- Closes the opening through which a 1.5 kW servo is drawn out of a steel column, and lets its heat escape.
- Datum: centre of the opening, which is 190 wide × 130 mm high in a flat vertical wall.
- The wall has six M6 threads, at 110 mm left and right, at heights -70, 0 and +70 mm.
- Ribs stand out from the wall 145 mm to each side. The foot plate lies 100 mm below the centre, and another panel begins 130 mm above it.
- No load but handling and the odd knock from a truck or boot.
- Workshop air with grinding dust; 100 a year.

A flat plate is enough, since the wall behind it is flat and nothing loads it. I choose 5 mm S235, which shrugs off a boot without bent edges, cut by laser and painted.

At 250 × 180 mm it overlaps the opening by 30 mm at the sides and 25 mm at top and bottom, enough for the screws to sit outside the hole. It stays 20 mm clear of the ribs and 10 mm above the foot plate. Corners are rounded to 8 mm.

Seven slots of 140 × 6 mm, 16 mm apart, give about 5,800 mm² of vent. They all lie within the opening, so none is blocked by the wall, and they cost only cutting time. Six 6.6 mm holes take the M6 screws.

The model, in FreeCAD:

```python
"""Motor hatch."""

import FreeCAD as App
import Part
from FreeCAD import Vector

CLEARANCE = {4: 4.5, 5: 5.5, 6: 6.6, 8: 9.0, 10: 11.0, 12: 13.5, 16: 17.5}  # ISO 273 medium


def grid(xs, ys):
    return [(x, y) for x in xs for y in ys]


def both(size, centre=0):
    return [centre - size, centre + size]


def row(count, pitch, centre=0):
    return [centre + (k - (count - 1) / 2) * pitch for k in range(count)]


WINDOW_CORNER = 8
PANEL_SIZE = (250, 180)
PANEL_T = 5
PANEL_SCREWS = grid(both(110), row(3, 70))
HATCH_VENT, HATCH_VENTS = (140, 6), grid([0], row(7, 16))  # the lift motor comes out through a hatch below the panel


def slot(length, width, height, x, y):
    r = width / 2
    s = length / 2 - r
    wire = Part.Wire([
        Part.LineSegment(Vector(x - s, y - r, 0), Vector(x + s, y - r, 0)).toShape(),
        Part.Arc(Vector(x + s, y - r, 0), Vector(x + s + r, y, 0), Vector(x + s, y + r, 0)).toShape(),
        Part.LineSegment(Vector(x + s, y + r, 0), Vector(x - s, y + r, 0)).toShape(),
        Part.Arc(Vector(x - s, y + r, 0), Vector(x - s - r, y, 0), Vector(x - s, y - r, 0)).toShape(),
    ])
    return Part.Face(wire).extrude(Vector(0, 0, height))


hatch = Part.makeBox(*PANEL_SIZE, PANEL_T, Vector(-PANEL_SIZE[0] / 2, -PANEL_SIZE[1] / 2, 0))
corners = [e for e in hatch.Edges if abs(e.BoundBox.ZLength - PANEL_T) < 0.01]
hatch = hatch.makeFillet(WINDOW_CORNER, corners)

vents = [slot(*HATCH_VENT, PANEL_T, x, y) for x, y in HATCH_VENTS]
screws = [Part.makeCylinder(CLEARANCE[6] / 2, PANEL_T, Vector(x, y, 0)) for x, y in PANEL_SCREWS]
hatch = hatch.cut(vents + screws)

result = hatch
Part.show(result)
```
